A small motor turns a quadcopter's rotor through a right angle, and this is the gear on the motor's shaft. The datum is the point where the two axes cross. The motor's face is 8.2 mm away, with a boss 0.4 mm proud, and its knurled 1 mm shaft ends 4.6 mm from the crossing. The mating gear is nylon, a straight bevel with 24 teeth of module 0.4 and 20° pressure angle, and must turn at 11/24 of the motor's speed. The motor gives at most 1.8 mN m and runs at 33,000 rpm in full flight, without added grease. 800,000 are wanted a year.

The ratio fixes 11 teeth. With so few, the roots would be thin, so the profile is shifted outward by 0.25 module and the mating gear's inward by as much.

Acetal runs well against nylon without grease, and moulding forms the teeth in one shot. The face is 1.5 mm wide. At its middle the pitch radius is 1.89 mm, so 1.8 mN m gives a tooth force of 0.95 N.

Behind the teeth a hub, 2.9 mm across, runs back to 7.4 mm from the crossing and clears the motor's boss by 0.4 mm. It gives the bore a length of 2.8 mm with about 1 mm of wall. The bore is 0.92 mm, a press fit of 0.08 mm on the knurl, with a chamfer at its mouth.

The bore ends where the shaft does. The closed millimetre in front of it leaves a flat face for the gate, clear of the teeth.

The model, in CadQuery:

```python
"""Pinion. The origin is where the two axes cross, and z runs toward the motor, whose face is at z = -MOTOR_FACE."""

from math import acos, atan, cos, hypot, pi, radians, sin, tan
import cadquery as cq

TIGHT = 0.08  # interference on the diameter, over the crests of the shaft's knurl
MOTOR_FACE = -8.2
MOTOR_SHAFT_D = 1
MOTOR_SHAFT_OUT = 3.6
MODULE, PINION_TEETH, GEAR_TEETH, FACE_WIDTH, PROFILE_SHIFT, DEDENDUM, BACKLASH = 0.4, 11, 24, 1.5, 0.25, 1.5, 0.16
ADDENDUM = {PINION_TEETH: 1.15, GEAR_TEETH: 1}  # in modules; the mating gear's teeth are long, to stay in mesh when the rotor's lift draws that gear away by its axial play
PINION_HUB_D, PINION_BACK = 2.9, 7.4
LEAD_IN = 0.3  # the chamfer at the mouth of the bore


def turned(corners):
    """A half section (radius, z), revolved about z."""
    return cq.Workplane("XZ").polyline(corners).close().revolve(360, (0, 0), (0, 1))


CONE_DISTANCE = MODULE * hypot(PINION_TEETH, GEAR_TEETH) / 2


def on_cone(teeth, along, height):
    """(radius, z) of a point so far along a bevel gear's pitch cone and so high above it; the apex is the origin."""
    cone = atan(teeth / (PINION_TEETH + GEAR_TEETH - teeth))
    height *= along / CONE_DISTANCE
    return along * sin(cone) + height * cos(cone), along * cos(cone) - height * sin(cone)


def tooth_gaps(teeth, shift):
    """The gaps of a straight bevel gear with 20 degree involute flanks; one lies toward +x."""
    cone = atan(teeth / (PINION_TEETH + GEAR_TEETH - teeth))
    pitch_r = MODULE * teeth / 2 / cos(cone)
    base_r, root_r, tip_r = pitch_r * cos(radians(20)), pitch_r - (DEDENDUM - shift) * MODULE, pitch_r + (ADDENDUM[teeth] + 0.15) * MODULE
    half_gap = (MODULE * (pi / 2 - 2 * shift * tan(radians(20))) + BACKLASH / 2) / 2 / pitch_r

    def involute(r):
        angle = acos(min(base_r / r, 1))
        return tan(angle) - angle

    def flank(r):
        angle = half_gap + involute(r) - involute(pitch_r)
        return r * cos(angle) - pitch_r, r * sin(angle)

    sections = []
    for along in (CONE_DISTANCE + 0.6, CONE_DISTANCE - FACE_WIDTH - 0.3):
        r, z = on_cone(teeth, along, 0)
        root, middle, tip = [(h * along / CONE_DISTANCE, w * along / CONE_DISTANCE) for h, w in map(flank, (root_r, pitch_r + shift * MODULE, tip_r))]
        section = (
            cq.Workplane(cq.Plane((r, 0, z), (cos(cone), 0, -sin(cone)), (sin(cone), 0, cos(cone))))
            .moveTo(*root)
            .threePointArc(middle, tip)
            .lineTo(tip[0] + MODULE, 0)
            .lineTo(tip[0], -tip[1])
            .threePointArc((middle[0], -middle[1]), (root[0], -root[1]))
            .close()
        )
        sections.append(section.val())
    gap = cq.Workplane(obj=cq.Solid.makeLoft(sections, True))
    return [gap.rotate((0, 0, 0), (0, 0, 1), 360 * k / teeth) for k in range(teeth)]


def tooth_band(teeth, shift):
    """Toe root, toe tip, heel tip and heel root of the blank."""
    toe, tip, root = CONE_DISTANCE - FACE_WIDTH, ADDENDUM[teeth] * MODULE, (shift - DEDENDUM - 0.05) * MODULE
    return [on_cone(teeth, toe, root), on_cone(teeth, toe, tip), on_cone(teeth, CONE_DISTANCE, tip), on_cone(teeth, CONE_DISTANCE, root)]


toe_root, toe_tip, heel_tip, _ = tooth_band(PINION_TEETH, PROFILE_SHIFT)
pinion = turned([(0, toe_root[1]), toe_root, toe_tip, heel_tip, (PINION_HUB_D / 2, heel_tip[1] + 0.15), (PINION_HUB_D / 2 - 0.03, PINION_BACK), (0, PINION_BACK)])
for gap in tooth_gaps(PINION_TEETH, PROFILE_SHIFT):
    pinion = pinion.cut(gap)

bore_d = MOTOR_SHAFT_D - TIGHT
bore_depth = PINION_BACK - (-MOTOR_FACE - MOTOR_SHAFT_OUT)
pinion = pinion.faces(">Z").workplane(origin=(0, 0, PINION_BACK)).cskHole(bore_d, bore_d + 2 * LEAD_IN, 90, bore_depth)

result = pinion
```
